Please design the piece that hangs a wafer lift from the flat underside of a vacuum chamber. Datum: that underside, the inner face of the lift's back plate (x 0) and the plate's middle (y 0).

The back plate is aluminium, 10 thick (x -10 to 0) and 90 wide. It stands upright and can be cut to any length. Its top edge has five M5 threads, 12 deep, at x -5 and y 0, ±18 and ±36. The chamber has three M6 threads at x -25 and y 0 and ±32.

The lift raises its claws by a rod at x 55. If they jam, that rod presses the lift down with up to 1,300 N. The underside is free from x -50 to 30. Dry room air; 30 a year.

The load hangs beside the screws, so the piece works as a short lever against the chamber. A sawn and drilled length of 6061 flat bar does it, 35 x 90 x 12.

It reaches 8 past the M6 row. About that back edge, 1,300 N x 88 mm is held by three screws at 8 mm, or 4.8 kN each, about half of what a stainless M6 bears. At the screw row the bar bends with 1,300 x 80 = 104 N m, about 62 MPa in the section between the holes. The five M5 screws, 5 from the plate's back edge, take 1,300 x 65 / 5 / 5 = 3.4 kN each.

The M5 screws go down into the plate's edge. Their heads are sunk 5.5, below the face that meets the chamber, with 6.5 of metal left under them. The foot therefore goes onto the plate first, and the pair is then screwed up from below.

The model, in OpenSCAD:

```openscad
// Lift foot.

$fn = 96;

eps = 0.01;

// [screw size, value]
CLEARANCE = [[3, 3.4], [4, 4.5], [5, 5.5], [6, 6.6], [8, 9]];
COUNTERBORE = [[3, 6.5], [4, 8], [5, 10], [6, 11], [8, 15]];
SUNK_HEAD = [[3, 3.5], [5, 5.5], [6, 6.2]];

LIFT_PLATE_T = 10;
LIFT_PLATE_W = 90;

FOOT_SCREWS = [for (y = spaced(3, 32)) [-25, y]];
FOOT_EDGE_SCREWS = [for (y = spaced(5, 18)) [-LIFT_PLATE_T / 2, y]];
FOOT_SPAN = [-33, 2];
FOOT_T = 12;

function spaced(count, pitch) =
    [for (k = [0 : count - 1]) (k - (count - 1) / 2) * pitch];

module block(x0, x1, y0, y1, z0, z1) {
    translate([x0, y0, z0])
        cube([x1 - x0, y1 - y0, z1 - z0]);
}

// Holes down from z = 0, open at the top.
module drill(points, d, depth) {
    for (p = points)
        translate([p[0], p[1], -depth])
            cylinder(d = d, h = depth + eps);
}

// Through holes for a plate of thickness t, with heads sunk into its top.
module screw_holes(points, size, t, sunk = 0) {
    drill(points, lookup(size, CLEARANCE), t + eps);
    if (sunk > 0)
        drill(points, lookup(size, COUNTERBORE), sunk);
}

module foot() {
    difference() {
        block(FOOT_SPAN[0], FOOT_SPAN[1], -LIFT_PLATE_W / 2, LIFT_PLATE_W / 2, -FOOT_T, 0);
        screw_holes(FOOT_SCREWS, 6, FOOT_T);
        screw_holes(FOOT_EDGE_SCREWS, 5, FOOT_T, lookup(5, SUNK_HEAD));
    }
}

foot();
```
